A 0.11 kg computer sits just inside a laboratory instrument's rear panel; this part carries it, closes the panel's opening round its ports, and must come out backwards together with it. In mm from the cabinet's middle (x), inward from the panel's outer face (y) and up from the bench (z), the opening spans x = -62 to 42 up to z = 455, and x = -77 to 71 between z = 423 and 427.8; M4 screws enter the panel at x = -71 and 63, z = 461, and an inner wall stands at y = 70. The board's underside is at z = 434.2 with M3 holes at x = -56 and 36, y = 15 and 60, and its ports' faces lie at y = -1.6, centred on z = 444: RJ45, 16 x 14, at x = -39; DE-9, 20 x 11.5 with a 30.5 x 5.5 flange, at -8.5; USB, 7 x 14.5, at 25. Yearly quantity: 600.

Ports and board must line up, so I make the cover and the computer's shelf from one sheet with a single bend. Two screws then free the whole unit from outside. The sheet is 1.2 mm DC01 steel, laser-cut and powder coated; the computer's weight, about 1 N, asks for no more.

The face is 160 mm wide and ends at z = 467. It laps the opening by 12 mm at the top and at least 22 mm beside its upper part, which leaves room for both screws.

The shelf passes through the low, wide part of the opening. At 146 mm it has 1 mm to spare on each side. It ends at y = 66.8, so it holds the board's rear screws at y = 60 and stays 3 mm off the inner wall. Pressed-in standoffs lift the board to its height.

Each cut-out leaves 0.5 mm round its port. The ports' faces stand 0.4 mm proud of the sheet, so plugs seat fully.

The part in build123d (millimetres):

```python
"""Data plate."""

from math import radians, tan
from build123d import *

X, Y, Z, O = Vector(1, 0, 0), Vector(0, 1, 0), Vector(0, 0, 1), Vector(0, 0, 0)
CUT = Mode.SUBTRACT
CLINCH_HOLE = {3: 4.2, 4: 5.4}
STANDOFF_HOLE = {3: 4.2, 4: 7.1}
HALF = 179
FLOOR = 10
T = 1.2
BEND_R = 1.5
PANEL_HOLE = 5
SET, INNER, DECK = T + BEND_R, HALF - T, FLOOR + T
WALL_X = 90
BACK_Y = 70
ROOF_Z = 362
TOWER_X = WALL_X + T
BAY_X = (WALL_X - INNER) / 2
FEET, FOOT_SEAT = [(-155, 28), (152, 28), (-155, 120), (152, 110), (-155, 392), (65, 392), (134.5, 402)], 2.8
REAR_SCREWS = {"Top deck-1": [(-154, 522), (61, 522)], "Bulkhead-1": [(-169, 436), (-169, 49)], "Partition-1": [(81, 436), (81, 49)]}
COVER_SCREWS = {"Bulkhead-1": [(-169, 410), (-169, 102)], "Partition-1": [(81, 410), (81, 102)]}
DATA_X, DATA_Z, DATA_SCREWS = (-84, 76), (424.2, 467), [(-71, 461), (63, 461)]
DATA_PORTS, DATA_PORT_Z = [(-39, 16, 14), (-8.5, 20, 11.5), (25, 7, 14.5)], 444  # RJ45, DE-9, USB-A: x, width, height
SERIAL_EARS = (30.5, 5.5)
FAN = Vector(123, 0, 407)
FAN_PITCH = 32
FAN_DEPTH = 20
INLET = Vector(-140, 0, 47)
FLUSH_STUDS = [(-39, 478), (25, 478), (122, 295), (147, 295)]  # for options that aren't fitted
BLOCK = Vector(-41, 0, 47.5)
BLOCK_D = 18
BLOCK_SCREWS = [(-5, 24.5), (-5, -24.5)]
CHECK_AF = 22
CHECK_SCREWS = [(8.5, 11), (-8.5, -11)]
CHECK_SPOT = 4
CHECKS = [Vector(x, -CHECK_AF / 2, 247) for x in (126, 157)]
WALL = 3
BED_TOP = 120
BED_Z = 105
WELL_Y = 113
BED_SCREWS = [(BAY_X + s * 106, 84) for s in (-1, 1)]
RACK_W = 104
RACK_L = 296
RACK_GAP = 4
COLUMN_PITCH = 30
RACKS = [Vector(BAY_X + s * (RACK_W + RACK_GAP) / 2, WELL_Y + RACK_L / 2, BED_Z) for s in (1, -1)]
RAIL_H, RAIL_PITCH, RAIL_SEAT, SLIDER_L, STOP_BESIDE = 13, 25, 3.5, 34.7, 10
ARM_WEB = 6
SADDLE_D = 26
HANGER_T = 6
CROSS_Z = 405
FORMER_W = 8
RUNNER_W = 28
NOZZLE_X = -(RUNNER_W + FORMER_W) / 2
ARM = Vector(RACKS[0].X + COLUMN_PITCH - NOZZLE_X, BACK_Y + T + RAIL_H + SADDLE_D + HANGER_T, 338)
CROSS_RANGE = (-170, 1)
ARM_SENSOR = (18.5, 30)
VALVE = Vector((TOWER_X + INNER) / 2, 380, 161)
TOWER_SCREWS = [(283, 70), (283, 410)]
LIFT_RANGE, MAST_Y, MAST_L = (-14, 230), 255, 280
ANCHOR = Vector(115.5, 300, DECK)
PLATE = 60
CROSSHEAD_Z = 32
PUMPS = [Vector(TOWER_X + PLATE / 2, y, 74) for y in (105, 170)]
MIXER_W = 26
MIXER_SCREWS = [(-8.5, 5), (-8.5, 44)]
MIXER = Vector(TOWER_X + MIXER_W / 2, 55, 225)
LEAK_CUP, LEAK_CUP_SIZE, LEAK_CUP_SCREWS = Vector(138, 260, DECK), (36, 40, 30), [(-14, 16), (14, 16)]
CROSS_H = 20
CROSS_SCREWS = [(-10, -10), (10, 10)]
CELL = Vector(10, 280, DECK)
LAMP, SPECTROMETER = CELL - X * 45, CELL + X * 45
PURGE = Vector(-22, 212, DECK)
AIR_PUMP = Vector(-148, 240, DECK)
EAR_T, OPTIC_EAR, PURGE_EAR, AIR_PUMP_EAR = 2, Vector(0, 26), Vector(14, 14), Vector(19.5, 0)
BOARD = Vector(10, BACK_Y, 270)
BOARD_SCREWS = [(a, b) for a in (-60, 60) for b in (-70, 0, 70)]
COMPUTER, COMPUTER_SCREWS = Vector(-10, 33, DATA_Z[0] + 10), [(a, b) for a in (-46, 46) for b in (-18, 27)]


def at(point, z=Z, x=None):
    return Plane(Vector(point), x_dir=x or (Y if abs(Vector(z).X) > 0.1 else X), z_dir=z).location


def spots(place, points, z=0, flip=False):
    """Places on a face of a placed piece; flipped ones look the other way."""
    return [place * at((a, b, z), -Z if flip else Z) for a, b in points]


def behind(place, grip):
    """The place of the nut for a screw."""
    return place * at((0, 0, -grip), -Z)


def rail_holes(length, every=1):
    half = (length - 10) // (2 * RAIL_PITCH)
    return [(k * RAIL_PITCH, 0) for k in range(-half, half + 1, every)]


REAR = at(O, -Y)
MAST_RAIL = at((TOWER_X, MAST_Y, VALVE.Z + sum(LIFT_RANGE) / 2), X, Z)
SENSORS = [at((TOWER_X, p.Y, p.Z + CROSSHEAD_Z + 13), X, Z) for p in PUMPS] + [at((ARM.X - 8, BACK_Y + T, CROSS_Z + 18.5), Y, -X), at(ARM + (*ARM_SENSOR, -ARM_WEB), -Z, Y)]
FOOT_FIX = [("Base pan-1", at((*p, FLOOR - FOOT_SEAT), -Z)) for p in FEET]
REAR_FIX = [(sheet, p) for sheet, points in REAR_SCREWS.items() for p in spots(REAR, points)]
COVER_FIX = [(sheet, p) for sheet, points in COVER_SCREWS.items() for p in spots(REAR, points)]
DATA_FIX = [("Rear panel-1", p) for p in spots(REAR, DATA_SCREWS, T)]
BAY_SIDE_FIX = [(sheet, at((-HALF, y, z), -X)) for sheet, ys, z in (("Top deck-1", (18, 245), 537), ("Base pan-1", (100, 350), 22)) for y in ys]
TOWER_SIDE_FIX = [(sheet, at((HALF, *p), X)) for sheet, points in (
    ("Top deck-1", [(245, 537)]), ("Base pan-1", [(100, 22)]), ("Rear panel-1", [(15, 265)]), ("Tower cover-1", TOWER_SCREWS)) for p in points]
TOWER_FIX = [("Tower cover-1", at((WALL_X, *p), -X)) for p in TOWER_SCREWS]
BED_FIX = [("Bulkhead-1", Pos(*p, BED_TOP)) for p in BED_SCREWS]
FAN_FIX = [("Rear panel-1", p) for p in spots(at(FAN, -Y), [(a * FAN_PITCH / 2, b * FAN_PITCH / 2) for a in (-1, 1) for b in (-1, 1)], FAN_DEPTH)]
INLET_FIX = [("Rear panel-1", p) for p in spots(at(INLET, -Y), [(0, -25), (0, 25)], 3)]
BLOCK_FIX = [("Rear panel-1", p) for p in spots(at(BLOCK, -Y), BLOCK_SCREWS, BLOCK_D - 1)]
CHECK_FIX = [("Rear panel-1", p) for c in CHECKS for p in spots(at(c, -Y), CHECK_SCREWS, CHECK_SPOT)]
CELL_FIX = [("Base pan-1", p) for p in spots(Pos(CELL), CROSS_SCREWS, CROSS_H)]
MIXER_FIX = [("Partition-1", at(MIXER + (MIXER_W / 2, *p), X)) for p in MIXER_SCREWS]
CUP_FIX = [("Base pan-1", p) for p in spots(Pos(LEAK_CUP), LEAK_CUP_SCREWS, LEAK_CUP_SIZE[2])]
EAR_FIX = [("Base pan-1", Pos(unit + ear * s + Z * EAR_T)) for unit, ear in ((LAMP, OPTIC_EAR), (SPECTROMETER, OPTIC_EAR), (PURGE, PURGE_EAR), (AIR_PUMP, AIR_PUMP_EAR)) for s in (-1, 1)]
RAIL_FIX = [("Partition-1", p) for p in spots(MAST_RAIL, rail_holes(MAST_L, 2), RAIL_SEAT)]
SENSOR_FIX = [(sheet, p * Pos(0, 0, 5)) for sheet, p in zip(("Partition-1", "Partition-1", "Bulkhead-1", "Arm-1"), SENSORS)]
CLINCH_NUTS = {size: [(sheet, behind(p, grip + T)) for fix, grip in groups for sheet, p in fix] for size, groups in (
    (4, [(FOOT_FIX, FOOT_SEAT), (REAR_FIX + COVER_FIX + DATA_FIX + BAY_SIDE_FIX + TOWER_SIDE_FIX + TOWER_FIX, T), (BED_FIX, WALL), ([("Base pan-1", Pos(ANCHOR))], 0)]),
    (3, [(FAN_FIX, FAN_DEPTH), (INLET_FIX, 3), (BLOCK_FIX, BLOCK_D - 1), (CHECK_FIX, CHECK_AF / 2 + CHECK_SPOT), (CELL_FIX, CROSS_H), (RAIL_FIX, RAIL_SEAT), (SENSOR_FIX[:3], 5),
         (MIXER_FIX, MIXER_W), (CUP_FIX, LEAK_CUP_SIZE[2]), (EAR_FIX, EAR_T)]))}
STUDS = ([("Bulkhead-1", at((ARM.X + end + s * (SLIDER_L / 2 + 2), BACK_Y, CROSS_Z - STOP_BESIDE), Y)) for s, end in zip((-1, 1), CROSS_RANGE)]
         + [("Partition-1", at((WALL_X, MAST_Y - STOP_BESIDE, VALVE.Z + end + s * (SLIDER_L / 2 + 2)), X)) for s, end in zip((-1, 1), LIFT_RANGE)])
OPTION_STUDS = [("Rear panel-1", p) for p in spots(REAR, FLUSH_STUDS, flip=True)]
EARTH_STUDS = [("Base pan-1", Pos(-128, 52, FLOOR)), ("Rear panel-1", at((-119, 0, 77), Y))]
BOARD_POSTS = [("Bulkhead-1", p) for p in spots(at(BOARD, -Y), BOARD_SCREWS, -T)] + [("Data plate-1", p) for p in spots(Pos(COMPUTER), COMPUTER_SCREWS, -10)]
TIES = {
    **{name: ("Bulkhead-1", Vector(x, BACK_Y, z), -Y, Z) for name, x, z in (("mains", -150, 142), ("level", -56, 145), ("deck", -34, 145), ("rise", 76, 436), ("console", -95, 436))},
    "readers": ("Bulkhead-1", Vector(-45, BACK_Y, 172), -Y, X),
    **{name: ("Base pan-1", Vector(x, y, DECK), Z, Y) for name, x, y in (("floor", -40, 120), ("waste", 60, 105), ("wet", -65, 200), ("pump 1", 163, 60), ("pump 2", 163, 130), ("pump 3", 163, 240))},
    **{name: ("Partition-1", Vector(TOWER_X, y, z), X, way) for name, y, z, way in (
        ("home 1", 80, 161, Y), ("home 2", 137, 161, Y), ("trunk", 105, 332, Y), ("sill", 208, 100, Z), ("riser", 208, 245, Z), ("loop", 175, 355, Z))},
    **{name: ("Partition-1", Vector(WALL_X, y, z), -X, way) for name, y, z, way in (("climb", 30, 205, Z), ("outlet", 30, 300, Z), ("swing", 110, 510, Y))},
    **{name: ("Bay roof-1", Vector(-158, y, ROOF_Z + T), Z, Y) for name, y in (("roof 1", 170), ("roof 2", 230))},
}


def pierce(places, d, depth=T):
    """Holes through the sheet under screw heads or clinch nuts."""
    with Locations(places):
        Cylinder(d / 2, 2 * depth + 0.2, mode=CUT)


def pad(place, w, h, r, depth, mode=Mode.ADD, taper=0):
    with BuildSketch(Plane(place)) as outline:
        RectangleRounded(w, h, r) if 2 * r < min(w, h) else SlotOverall(max(w, h), min(w, h), rotation=90 * (h > w))
    extrude(outline.sketch, depth, mode=mode, taper=taper)


def window(place, w, h, r, depth=T):
    pad(place * Pos(0, 0, -depth - 0.1), w, h, r, 2 * depth + 0.2, CUT)


def rounded_line(points, r=None):
    """A line through the points with its corners rounded; without a radius, as widely as the legs allow."""
    points = [Vector(p) for p in points]
    end = points[0]
    for a, b, c in zip(points, points[1:], points[2:]):
        before, after = (b - a).normalized(), (c - b).normalized()
        reach = r * tan(radians(before.get_angle(after)) / 2) if r else 0.48 * min((b - a).length, (c - b).length)
        Line(end, b - before * reach)
        TangentArc(b - before * reach, end := b + after * reach, tangent=before)
    Line(end, points[-1])


def folded(plane, points, length, t=T, r=BEND_R):
    """Sheet whose outer face follows the points, turning left at each bend."""
    with BuildSketch(plane) as section:
        with BuildLine():
            rounded_line(points, r + t)
            offset(amount=t, side=Side.LEFT)
        make_face()
    extrude(section.sketch, length, dir=plane.z_dir)


def flange(start, end, inward, up, height):
    """A right-angle flange whose outer corner runs from start to end."""
    plane = Plane(start, x_dir=inward, z_dir=inward.cross(up))
    folded(plane, [(0, height), (0, 0), (SET + 1, 0)], (Vector(end) - Vector(start)).dot(plane.z_dir))


def fixings(sheet):
    """The holes for a sheet's clinch nuts, studs and standoffs, and its tie bridges."""
    for fix, d in ((CLINCH_NUTS[3], CLINCH_HOLE[3]), (CLINCH_NUTS[4], CLINCH_HOLE[4]), (STUDS + OPTION_STUDS + EARTH_STUDS, 4), (BOARD_POSTS, STANDOFF_HOLE[3])):
        if places := [p for name, p in fix if name == sheet]:
            pierce(places, d)
    for name, point, normal, along in TIES.values():
        for side in (-4, 4) if name == sheet else ():
            window(at(point, normal, along) * Pos(0, side), 6, 2.5, 1.25)


def places(fix, lift=0):
    return [p * Pos(0, 0, lift) for _, p in fix]


low = DATA_Z[0] + SET
with BuildPart() as plate:
    pad(at((sum(DATA_X) / 2, 0, (low + DATA_Z[1]) / 2), -Y), DATA_X[1] - DATA_X[0], DATA_Z[1] - low, 3, T)
    flange((-76, -T, DATA_Z[0]), (70, -T, DATA_Z[0]), Z, Y, 68)  # the computer's shelf
    for x, w, h in DATA_PORTS:
        window(at((x, 0, DATA_PORT_Z), -Y), w + 1, h + 1, 1)
    window(at((DATA_PORTS[1][0], 0, DATA_PORT_Z), -Y), SERIAL_EARS[0] + 1, SERIAL_EARS[1] + 1, 4)
    pierce(places(DATA_FIX), PANEL_HOLE)
    fixings("Data plate-1")

result = plate.part
```
